Two steel ribs run front to back under a machine's 2 mm deck sheet, with their inner faces 680 mm apart. This part ties them together and keeps the sheet flat between them. Beams of the measuring stage pass 14 mm below the sheet, 275 to 325 mm either side of the middle, and nothing on the deck may ever touch them. A hand may lean on the deck with 100 N. One of the three places also has to take an M4 earth screw from below, 125 mm to the left of the middle. With three to a machine we use 180 a year, and one version should serve all three places.

The stage beams set the thickness. A 10 mm flat bar leaves 4 mm over them, and a deeper tube or angle would use that up.

Sawn from 30 × 10 mm S235 to 680 mm, the bar just fills the space between the ribs. Resting freely on its ends it would bend by 100 × 680³ / (48 × 206,000 × 2,500) = 1.3 mm in the middle. The beams pass near its ends, where it moves far less, and fixed ends and the sheet stiffen it further. So the gap stays open.

The 30 mm width gives the sheet a broad support and two long edges to weld along.

Every bar gets the M4 thread right through its 10 mm, though only one uses it. One spare hole is simpler than two kinds of bar that look alike in the weld jig.

CAD program (build123d, mm):

```python
"""Deck bar."""

from build123d import *

DOWN = (0, 0, -1)
BACK = (0, 1, 0)
CUT = Mode.SUBTRACT
DECK_Z = 850
DECK = 2
RIB_WIDTH = 20
RIB_X = 350
DECK_BAR_WIDTH, DECK_BAR, DECK_BAR_Y = 30, 10, (-705, 220, 440)
MOTOR_BORE_AT = (-110, 570)


def pm(half, middle=0):
    """The two places at that distance from the middle."""
    return middle - half, middle + half


def slab(xs, ys, zs, mode=Mode.ADD):
    """A box between two values on each axis."""
    with Locations((min(xs), min(ys), min(zs))):
        Box(*(abs(b - a) for a, b in (xs, ys, zs)), align=Align.MIN, mode=mode)


def drill(places, d, depth):
    with Locations(*places):
        Cylinder(d / 2, depth, align=(Align.CENTER, Align.CENTER, Align.MAX), mode=CUT)


DECK_EARTH = Plane((MOTOR_BORE_AT[0] - 15, DECK_BAR_Y[-1], DECK_Z - DECK - DECK_BAR), BACK, DOWN).location

with BuildPart() as bar:
    slab(pm(RIB_X - RIB_WIDTH / 2), pm(DECK_BAR_WIDTH / 2), pm(DECK_BAR / 2))
    drill([Pos(DECK_EARTH.position.X, 0, DECK_BAR / 2)], 4, DECK_BAR)

result = bar.part
```
